Design the top and bottom plate of a gripper's driven jaw, one shape for both: 2,000 a year, untooled, see-through for pupils. From the pivot, jaw shut, "in" means towards the other jaw.

- Top: a servo horn lies underneath, with screw holes at radii 6.5 and 10.5 mm both ways, on a line 60 degrees in from forward. 2 mm tapping screws, 0.147 N m.
- Bottom: turns on a 4 mm sleeve.
- Other jaw: pivot 33.5 mm in; 16 involute teeth, module 2, 20 degrees, tip radius 18.5 mm, a gap facing this pivot. It turns equally and oppositely.
- M3 columns, 4.7 mm hexagons: 32 mm forward; and 60 forward, 9.8 in.
- Gripping face: 16.55 mm in, from 60 to 80 mm forward. Behind it, 30 to 50 mm cylinders must settle.
- A 5.6 mm screw head sits 22 mm outward. The jaw opens 62.5 degrees.

Tip load: 0.5 N across the plate. Stack height allows 2 mm.

Gear, arm and finger share one plane, so one laser cut in 2 mm clear acrylic makes them together, with no tooling.

The root has 16 teeth to match its partner, with one on the line of centres to enter the facing gap. They are thinned for 0.3 mm of backlash in the pair. Their 18.5 mm tip radius clears the screw head by 0.7 mm.

An 8 mm arm leaves the gear with 0.3 mm root fillets and surrounds the first column. At full opening it stays 3.4 mm from the screw head. From 40 mm out the inner edge bows away on a 38 mm radius, so a cylinder rests against both arm and bow. Six notches, 1 mm deep, roughen the face.

The pivot hole is 4.2 mm, for free turning on the sleeve. Four 2.2 mm holes match the horn; at 10.5 mm radius each screw carries 7 N. The 0.5 N at the tip gives 0.5 x 48 / 3.2 = 7.5 MPa at the first column hole, well within acrylic's strength.

The model, in build123d:

```python
"""Driven jaw plate."""

from math import acos, cos, degrees, hypot, radians, sin, tan
from build123d import *

SHEET = 2                   # every plate: extruded acrylic, 1.8 to 2.2 (ISO 7823-2)
M3_HOLE = 3.2
M2_HOLE = 2.2
CENTRES = 33.5              # between the two pivots
PIVOT_Y = CENTRES / 2
JAW_LENGTH, KNEE, GRIP_START = 80, 40, 60
ARM_WIDTH, TIP_WIDTH, TIP_RADIUS, POCKET_RADIUS = 8, 5.8, 1.5, 38
SHUT_GAP = 0.4              # between the gripping faces when they are parallel
GRIP_FACE = PIVOT_Y - SHUT_GAP / 2
NOTCHES, NOTCH_PITCH, NOTCH_FIRST = 6, 3, 2.2
NOTCH_WIDTH, NOTCH_DEPTH, NOTCH_RADIUS = 1.6, 1, 0.6
COLUMNS = [(32, 0), (60, 9.8)]      # along the arm, and in from its centre line
MODULE, TEETH, PRESSURE_ANGLE = 2, 16, 20
GEAR_RADIUS, ROOT_RADIUS, TOOTH_ROUND = 18.5, 13.6, 0.5
BACKLASH = 0.3
ARM_ROOT_RADIUS = 0.3       # no sharp notch where the arm leaves the gear
SLEEVE = 4
PLAY = 0.2                                              # across the sleeves
PIVOT_HOLE = SLEEVE + PLAY
HORN_ANGLE = -60            # from +x, with the jaws shut
HORN_HOLES = (4.5, 6.5, 8.5, 10.5, 12.5, 14.5)
HORN_SPARE_AT, HORN_SCREW_AT = HORN_HOLES[1], HORN_HOLES[3]
DRIVEN = -1


def polar(radius, angle):
    return radius * cos(radians(angle)), radius * sin(radians(angle))


def gear_sketch(first_tooth):
    """The toothed root of a jaw, with a tooth at the angle first_tooth."""
    base = MODULE * TEETH / 2 * cos(radians(PRESSURE_ANGLE))
    pitch = 360 / TEETH

    def involute(radius):
        pressure = acos(base / radius)
        return degrees(tan(pressure) - pressure)

    def half_gap(radius):
        return pitch / 4 + degrees(BACKLASH / 2 / CENTRES) + involute(radius) - involute(PIVOT_Y)

    radii = [base + (GEAR_RADIUS - base) * share for share in (0, 0.12, 0.35, 0.65, 1)]
    flank = [polar(radius, half_gap(radius)) for radius in radii]
    lean = radians(half_gap(base))
    foot = polar(ROOT_RADIUS / (1 - sin(lean)) * cos(lean), half_gap(base))
    with BuildSketch() as gap:
        with BuildLine():
            ThreePointArc((foot[0], -foot[1]), (ROOT_RADIUS, 0), foot)
            side = [Line(foot, flank[0]), ThreePointArc(*flank[:3]), ThreePointArc(*flank[2:]),
                    Line(flank[-1], (GEAR_RADIUS + MODULE, 0))]
            mirror(side, about=Plane.XZ)
        make_face()
    with BuildSketch() as gear:
        Circle(GEAR_RADIUS)
        with PolarLocations(0, TEETH, start_angle=first_tooth + pitch / 2):
            add(gap.sketch, mode=Mode.SUBTRACT)
        tip_corners = [v for v in gear.vertices() if abs(hypot(v.X, v.Y) - GEAR_RADIUS) < 0.01 and abs(v.Y) > 0.01]
        fillet(tip_corners, TOOTH_ROUND)
    return gear.sketch


def column_places(side):
    """The two columns of a jaw, from its pivot."""
    return [(-along, -side * inward) for along, inward in COLUMNS]


def finger_sketch(start, side):
    """Arm, bowed finger and notched face, from start out to the tip."""
    face, edge = -side * GRIP_FACE, side * ARM_WIDTH / 2
    with BuildSketch() as finger:
        with BuildLine():
            Polyline((-GRIP_START, face), (-JAW_LENGTH, face), (-JAW_LENGTH, face + side * TIP_WIDTH),
                     (-KNEE, edge), (-start, edge), (-start, -edge), (-KNEE, -edge))
            RadiusArc((-KNEE, -edge), (-GRIP_START, face), -side * POCKET_RADIUS)
        make_face()
        fillet(finger.vertices().group_by(Axis.X)[0].sort_by(Axis.Y, reverse=side == DRIVEN)[-1], TIP_RADIUS)
        with Locations([(NOTCH_FIRST - JAW_LENGTH + n * NOTCH_PITCH, face) for n in range(NOTCHES)]):
            RectangleRounded(NOTCH_WIDTH, 2 * NOTCH_DEPTH, NOTCH_RADIUS, mode=Mode.SUBTRACT)
        with Locations(column_places(side)):
            Circle(M3_HOLE / 2, mode=Mode.SUBTRACT)
    return finger.sketch


def arm_roots(edges):
    """The two upright edges where the sides of the arm run into the gear."""
    return [edge for edge in edges.filter_by(Axis.Z)
            if abs(abs(edge.center().Y) - ARM_WIDTH / 2) < 0.001 and -GEAR_RADIUS < edge.center().X < -ROOT_RADIUS]


gear, finger = gear_sketch(0), finger_sketch(0, DRIVEN)
with BuildPart() as plate:
    extrude(gear, SHEET, dir=(0, 0, 1))
    extrude(finger, SHEET, dir=(0, 0, 1))
    fillet(arm_roots(plate.edges()), ARM_ROOT_RADIUS)
    Hole(PIVOT_HOLE / 2)
    for radius in (HORN_SPARE_AT, HORN_SCREW_AT):       # the holes of the SG90 two-arm horn
        with PolarLocations(radius, 2, start_angle=HORN_ANGLE):
            Hole(M2_HOLE / 2)

result = plate.part
```
